One end of a slide's 15 mm toothed belt is anchored under the carriage by this block, 1,200 a year. Datum: the belt's end, with the belt leaving toward +y, and depths below the carriage's flat seat. The belt lies on a toothed plate 15.2 mm wide, from y 0 to 30, whose body ends 14.5 mm down; a heel at y 0 to 3 reaches 2 mm deeper and must pass on the pull, up to 270 N. A 2 mm strip on the belt's back, its top 6.4 mm down, is pressed by M4 screws at y 8 and 22. An M4 from the carriage enters at y 2. The belt's other clamp comes as close as y 0 below 6 mm depth and y −3 above. It draws on this block with two M3 screws at x ±5, 3 mm down, which reach up to y 13. The seat is a groove 21.4 mm wide, with 2 mm radii in its top corners; the floor below is 17.5 mm down.

The belt's pull should pass from metal to metal, so the block is a closed sleeve round plate, belt and strip. The plate's heel hooks behind the sleeve's 2 mm floor: 270 N on 15.2 × 2 mm is 9 MPa. The M4 grip screws carry none of it.

A sleeve is a natural extrusion in 6063-T6, sawn and machined. It is 21 mm wide, which suits the groove, and 16.5 mm high, 1 mm clear of the floor below. The window is 16 × 8.5 mm.

The roof is 6 mm thick because every screw lives in it. The two M3 threads run 16 mm deep along its mid-height, with 1.5 mm of metal above and below.

The carriage's screw sits almost at the belt's end, so the roof runs on as a tongue to y −2. Everything under it is cut away up to y 3, which frees the heel and lets the other clamp's end pass below.

The model, in CadQuery:

```python
"""Fixed block."""

import math
import cadquery as cq

SIDES = (-1, 1)
PITCH = {3: 0.5, 4: 0.7, 5: 0.8}
DRILL_POINT = 140
MOUTH = 0.3
EDGE_R = 0.5
BELT_PITCH = 5
GRIP_TEETH = 6
GRIP_L = GRIP_TEETH * BELT_PITCH
GRIP_W, GRIP_H, GRIP_R = 16, 8.5, 0.4  # the window through a block; it takes a belt slit to 15.5
BLOCK_W, BLOCK_ROOF, BLOCK_FLOOR, BLOCK_R = 21, 6, 2, 2.5
BLOCK_H = BLOCK_ROOF + GRIP_H + BLOCK_FLOOR
HEEL_L = 3
BLOCK_END = GRIP_L - HEEL_L
GRIP_SCREWS = (8, 22)
ANCHOR_EDGE, TONGUE_OVER = 4, 2  # the fixed block's tongue: from its end to its screw, and past the belt's end
TENSION_X = 5
TENSION_DROP = 3
TENSION_TAP = 16


def point_depth(d):
    return d / 2 / math.tan(math.radians(DRILL_POINT / 2))


def drill_depth(size, depth):
    """How deep the full diameter of a blind hole's tap drill goes."""
    return depth + 1.6 * PITCH[size]


def blind_hole(d, depth, core, core_depth, lead_in=0):
    """A hole down from z = 0, tapped or reamed to d over depth, that ends in its drill's point."""
    mouth = [(d / 2 + lead_in, 0), (d / 2, -lead_in)] if lead_in else [(d / 2, 0)]
    return (
        cq.Workplane("XZ")
        .polyline([(0, 0), *mouth, (d / 2, -depth), (core / 2, -depth), (core / 2, -core_depth), (0, -core_depth - point_depth(core))])
        .close()
        .revolve(360, (0, 0), (0, 1))
    )


def belt_block(start, screw_y):
    """A sleeve round toothed plate, belt and strip. The belt's pull goes through the plate's heel into its floor, and through no grip screw."""
    length = BLOCK_END - start
    window = (
        cq.Workplane("XY")
        .box(GRIP_W, length, GRIP_H, centered=(True, False, False))
        .edges("|Y")
        .fillet(GRIP_R)
        .translate((0, start, -BLOCK_ROOF - GRIP_H))
    )
    return (
        cq.Workplane("XY", origin=(0, start, -BLOCK_H))
        .box(BLOCK_W, length, BLOCK_H, centered=(True, False, False))
        .edges("|Y and <Z")
        .fillet(EDGE_R)
        .edges("|Y and >Z")
        .fillet(BLOCK_R)
        .cut(window)
        .faces(">Z")
        .workplane(origin=(0, 0, 0))
        .pushPoints([(0, y) for y in (screw_y, *GRIP_SCREWS)])
        .cskHole(2 * 2, 2 * (2 + MOUTH), 90, depth=BLOCK_ROOF)
    )


part = belt_block(-TONGUE_OVER, ANCHOR_EDGE - TONGUE_OVER)

# the other clamp's end passes under the tongue
part = part.cut(
    cq.Workplane("XY")
    .box(2 * BLOCK_W, GRIP_L, BLOCK_H, centered=(True, False, False))
    .translate((0, HEEL_L - GRIP_L, -BLOCK_ROOF - BLOCK_H))
)

tension_hole = blind_hole(3, TENSION_TAP, 3 - PITCH[3], drill_depth(3, TENSION_TAP), MOUTH).rotate((0, 0, 0), (1, 0, 0), 90)
for s in SIDES:
    part = part.cut(tension_hole.translate((s * TENSION_X, -TONGUE_OVER, -TENSION_DROP)))

result = part
```
